Between the two decks of a drone's hub, 40 mm apart, a panel closes part of each side and lets cooling air reach the speed controllers. Measured from the middle of the side, each deck has two round-ended slots, 20 mm to the left and right, 7 mm long overall and 1.75 mm wide, with 5.25 mm of straight length. The upper deck is 1.5 mm thick and its outer face should stay flush; the lower is 3 mm. Hinge brackets limit the room to 49 mm either side of the middle. The decks are screwed together through other parts, so the panel carries only handling loads. The hubs use 1,800 panels a year, outdoors.

With only handling loads, 1.5 mm phenolic laminate is enough, and it slips into the 1.75 mm slots. Four tabs hold the panel once the upper deck is on, so it needs no screws.

The body is exactly 40 mm high and 49 mm wide, which leaves open gaps beside the brackets for more air. Each tab is 5 mm wide, inside the slot's straight part, and 1.5 mm tall, so it ends flush with the upper deck.

A router can't cut a sharp inside corner, and a radius there would hold the shoulders off the decks. Small 0.8 mm radius reliefs beside each tab let them seat. Six tapered vents surround a 5.5 mm hole. The ribs between them widen from about 2 mm near the centre to 7 mm outside, so the middle stays tied to the frame.

The model, in OpenSCAD:

```openscad
// Side panel.

$fn = 96;

GAP = 40;
TOP_T = 1.5;
ROUTER_R = 0.8;  // least inside radius of a routed sheet
PANEL_W = 49;
PANEL_T = 1.5;
TAB_PITCH = 40;
TAB_W = 5;
TAB_H = TOP_T;
VENTS = 6;
VENT_IN = 5;
VENT_OUT = 15.5;
VENT_IN_W = 3.4;
VENT_OUT_W = 9.6;
VENT_EYE = 5.5;

module vent() {
    offset(r = ROUTER_R)
        offset(delta = -ROUTER_R)
            polygon([
                [VENT_IN_W / 2, VENT_IN],
                [VENT_OUT_W / 2, VENT_OUT],
                [-VENT_OUT_W / 2, VENT_OUT],
                [-VENT_IN_W / 2, VENT_IN]
            ]);
}

module panel() {
    linear_extrude(height = PANEL_T)
        difference() {
            union() {
                square([PANEL_W, GAP], center = true);
                for (x = [-1, 1] * TAB_PITCH / 2)
                    translate([x, 0])
                        square([TAB_W, GAP + 2 * TAB_H], center = true);
            }
            // reliefs let the shoulders seat
            for (x = [-1, 1] * TAB_PITCH / 2, y = [-1, 1] * GAP / 2, side = [-1, 1])
                translate([x + side * (TAB_W / 2 + ROUTER_R), y])
                    circle(r = ROUTER_R);
            circle(d = VENT_EYE);
            for (i = [0 : VENTS - 1])
                rotate(i * 360 / VENTS)
                    vent();
        }
}

panel();
```
